Under a drone hangs a battery bay on slim metal posts. Its two long sides need panels that stop the posts from racking and shield the pack from knocks. One panel also carries a 40 g radio, stuck on with foam tape, with antenna leads close by.

Take the front lower corner of a side as datum. Three square posts stand with their centre lines 3, 100 and 197 mm back. Each has M2.5 threads 16 and 85.5 mm up, facing outward. The posts are 101.5 mm high, and the bay's floor ends 218 mm back.

Pack, payload and bay weigh 3.1 kg together. If the aircraft is held nose-down, each panel takes half of that, 15 N, along its length. Weight matters. 300 panels a year, for outdoor use.

A flat sheet screwed to all three posts is a light brace, because it works in shear. Fifteen newtons is 5 N a post, and by leverage 5 x 101.5 / 69.5 = 7 N a screw, so strength does not set the thickness. Handling does, and 1 mm is stiff enough between posts 97 mm apart.

I choose phenolic laminate. It does not conduct, which is welcome beside a lithium pack and its leads, and it weighs about half as much as aluminium of the same thickness. Its smooth face takes foam tape, so the radio needs no holes.

The panel is a plain rectangle, 218 x 101.5 mm, covering the posts from end to end. Six 2.9 mm holes give the M2.5 screws 0.4 mm of play for the posts' positions. Routing cuts outline and holes from sheet in one clamping.

The model, in CadQuery:

```python
"""Bay side. X runs back and Y up; the front lower corner, the datum, is at X = -113, Y = 0."""

import cadquery as cq

M25_CLEAR = 2.9
HEXAGON_STANDOFF_MALE_L = 10  # length of the hexagon, the height that it gives
LOWER_Z = 332.5
BAY_Z = 220
BAY_L = 219
BAY_FRONT = -114
BAY_FLOOR_T = 1
PANEL_T = 1
BRASS_H = HEXAGON_STANDOFF_MALE_L
POST = 6
POST_Z = BAY_Z + BAY_FLOOR_T
POST_L = LOWER_Z - BRASS_H - POST_Z
ROWS = (BAY_FRONT + PANEL_T + POST / 2, -13, 84)
SIDE_SCREW_END = 16

SIDE_SCREW_ZS = (SIDE_SCREW_END, POST_L - SIDE_SCREW_END)

result = (
    cq.Workplane("XY")
    .moveTo(BAY_FRONT + PANEL_T, 0)
    .rect(BAY_L - PANEL_T, POST_L, centered=False)
    .pushPoints([(y, z) for y in ROWS for z in SIDE_SCREW_ZS])
    .circle(M25_CLEAR / 2)
    .extrude(PANEL_T)
)
```
